You are designing the robot's last moving piece, to which the customer bolts his tool. The tool face is the datum; depths run back from it. The face must follow ISO 9409-1-40-4-M6.

Behind it sits a crossed roller bearing, 30 × 55 × 10 mm, with its front at 10.5 mm. Its inner ring, 41 mm outside, turns with you; its outer ring, 42 mm inside, stands still. A drive hub enters the same inner ring from behind and ends at 17 mm. Six M3 screws on a 19 mm circle come through it, with three 3 mm pins midway between them. A seal lip runs on a 50 mm diameter at 3 to 7 mm.

Loads: 23 N m peak twist, and a 6 kg tool centred 100 mm ahead. Grease must stay in and welding dust out. 300 a year.

The flange is a bearing journal, a seal track and a tool seat at once, so it is C45, with journal and rim turned in one chucking to run true together. Blackening protects it without building up on the fits.

The 50 mm pilot that the standard asks for also serves as the seal's track. A journal 0.012 mm over 30 mm presses into the bearing. Its step is 33 mm across and 0.5 mm high, so it touches only the inner ring. The journal ends at 16.9 mm, 0.1 mm short of the hub, so the screws clamp the ring and not the two pieces on each other.

The pins take the twist: 23 N m / (3 × 9.5 mm) ≈ 810 N each. The M3 threads are 8.3 mm deep, and their drill points stop about 1.3 mm short of the 25 mm tool recess, which keeps the grease in. The four M6 threads go through, so their screws need sealant. They may reach 10 mm deep at most: the bearing stands 0.5 mm behind the threads, and a longer screw would jam it.

CAD program (build123d, mm):

```python
"""Tool flange. The tool face lies at z = 100 and looks along +z, so a depth behind it is 100 - z."""

import math
from dataclasses import dataclass
from build123d import *

HAND = 100
LEAD = 0.5  # lead-in of seats, spigots and shaft ends
TIGHT = {0: 0.005, 10: 0.01, 25: 0.012, 60: 0.03, 100: 0.02}  # interference of a bearing's pressed ring, from that diameter up
PITCH = {3: 0.5, 4: 0.7, 5: 0.8, 6: 1, 8: 1.25, 10: 1.5, 12: 1.75, 16: 2}
WAVE_CUP = 7.5
WAVE_BOSS_T = 2
WAVE_BOSS_CIRCLE = 19
CUP_PIN = (3, 10)
CUP_PIN_PROUD = 2
TWIST_SEAT = 69
ROLLER, FLANGE_HUB_COLLAR, FLANGE_HUB_T = (30, 55, 10), (34, 3), 6.5  # crossed roller bearing of the flange, and the hub that clamps it
ROLLER_Z = TWIST_SEAT + WAVE_CUP + FLANGE_HUB_COLLAR[1]
FLANGE_D, FLANGE_CIRCLE, FLANGE_RECESS = 50, 40, 25  # ISO 9409-1-40-4-M6
RING_CLAMP = 0.1


def circle_of(diameter, count, start=0):
    return [polar(diameter / 2, start + 360 * k / count) for k in range(count)]


def polar(radius, angle):
    return radius * math.cos(math.radians(angle)), radius * math.sin(math.radians(angle))


def top(z, x=0, y=0):
    """A face that looks along +z."""
    return Plane((x, y, z), (1, 0, 0), (0, 0, 1))


def bottom(z, x=0, y=0):
    """A face that looks along -z; its second coordinate is -y."""
    return Plane((x, y, z), (1, 0, 0), (0, 0, -1))


def tight(diameter):
    return max(by for size, by in TIGHT.items() if size <= diameter)


def chamfered(profile):
    """The corners of a profile (r, z), where a third number chamfers that corner."""
    out = []
    for before, p, after in zip(profile[-1:] + profile[:-1], profile, profile[1:] + profile[:1]):
        if len(p) == 2:
            out.append(p)
        else:
            out += [tuple(p[i] + (q[i] - p[i]) * p[2] / math.dist(p[:2], q[:2]) for i in (0, 1)) for q in (before, after)]
    return out


def half_section(profile):
    """The sketch of a turned piece, to be revolved about z."""
    return Face(Wire.make_polygon([(r, 0, z) for r, z in chamfered(profile)]))


@dataclass
class Holes:
    """A pattern of round features on a face. kind: drill, tap, ream, seat (bored to H7) or pocket (milled).
    sink: counterbore (diameter, depth) or countersink (diameter,); above: metal that is cleared over the face;
    cored: the hole that is there before; island: a boss that stays in the middle; fine: the pitch, if it isn't coarse."""
    kind: str
    d: float
    depth: float
    face: Plane
    at: list = ((0, 0),)
    through: bool = False
    sink: tuple = ()
    above: float = 0
    cored: float = 0
    island: float = 0
    lead: float = 0
    fine: float = 0

    @property
    def pitch(self):
        return (self.fine or PITCH[self.d]) if self.kind == "tap" else 0

    @property
    def drill(self):
        return round(self.d - self.pitch + 0.01, 1) if self.kind == "tap" else round(self.d - (0.2 if self.d < 13 else 0.5), 1) if self.kind == "ream" else self.d

    @property
    def drilled(self):
        """How deep the drill's full diameter goes."""
        return self.depth + (0 if self.through else 1.6 * self.pitch if self.kind == "tap" else 1 if self.kind == "ream" else 0)

    def solids(self):
        r, inner = self.d / 2, self.island / 2
        mouth = [(r, self.above)]
        if len(self.sink) == 2:
            mouth = [(self.sink[0] / 2, self.above), (self.sink[0] / 2, -self.sink[1]), (r, -self.sink[1])]
        elif self.sink or self.lead:
            wide = self.sink[0] / 2 if self.sink else r + self.lead
            mouth = [(wide, 0), (r, r - wide)]
        floor = [(r, -self.depth), (inner, -self.depth)]
        if self.kind in ("drill", "tap", "ream") and not self.through:
            pilot = [(self.drill / 2, -self.depth), (self.drill / 2, -self.drilled)] if self.kind != "drill" else []
            floor = [(r, -self.depth), *pilot, (0, -self.drilled - 0.182 * self.drill)]
        tool = Solid.revolve(half_section([(inner, mouth[0][1]), *mouth, *floor]), 360, Axis.Z)
        return [self.face.location * Pos(*p) * tool for p in self.at]

    def places(self, lift=0):
        """Where its screws or pins sit: on the face or in the counterbore, or so far above."""
        return [self.face.location * Pos(*p, lift - (self.sink[1] if len(self.sink) == 2 else 0)) for p in self.at]


def machine(*features):
    """Cuts features from the piece that is being built."""
    for feature in features:
        add(feature.solids(), mode=Mode.SUBTRACT)


CUP_PINS = circle_of(WAVE_BOSS_CIRCLE, 3, 30)


def cup_holes(face, at=CUP_PINS, threads=7):
    """For the screws and pins that come through the drive hub."""
    return [Holes("tap", 3, threads, face, circle_of(WAVE_BOSS_CIRCLE, 6)), Holes("ream", CUP_PIN[0], CUP_PIN[1] - CUP_PIN_PROUD - WAVE_BOSS_T, face, at)]


def turned(profile, *cuts):
    with BuildPart() as piece:
        revolve(half_section(profile), Axis.Z)
        machine(*cuts)
    return piece.part


ROLLER_END = ROLLER_Z + ROLLER[2]
CUP_SEAT = TWIST_SEAT + WAVE_CUP
JOURNAL_END, FLANGE_JOURNAL = CUP_SEAT + FLANGE_HUB_T + RING_CLAMP, ROLLER[0] + tight(ROLLER[0])
TOOL_FLANGE = [(0, JOURNAL_END), (FLANGE_JOURNAL / 2, JOURNAL_END, LEAD), (FLANGE_JOURNAL / 2, ROLLER_END),
               (16.5, ROLLER_END), (16.5, ROLLER_END + 0.5), (FLANGE_D / 2, ROLLER_END + 0.5), (FLANGE_D / 2, HAND, LEAD), (FLANGE_RECESS / 2, HAND, LEAD), (FLANGE_RECESS / 2, HAND - 6), (0, HAND - 6)]
FLANGE_CUP_CUTS = cup_holes(bottom(JOURNAL_END), threads=8.3)
TOOL_FLANGE_CUTS = [Holes("tap", 6, HAND - ROLLER_END - 0.5, top(HAND), circle_of(FLANGE_CIRCLE, 4, 45), through=True), Holes("ream", 6, 5, top(HAND, FLANGE_CIRCLE / 2))]

result = turned(TOOL_FLANGE, *FLANGE_CUP_CUTS, *TOOL_FLANGE_CUTS)
```
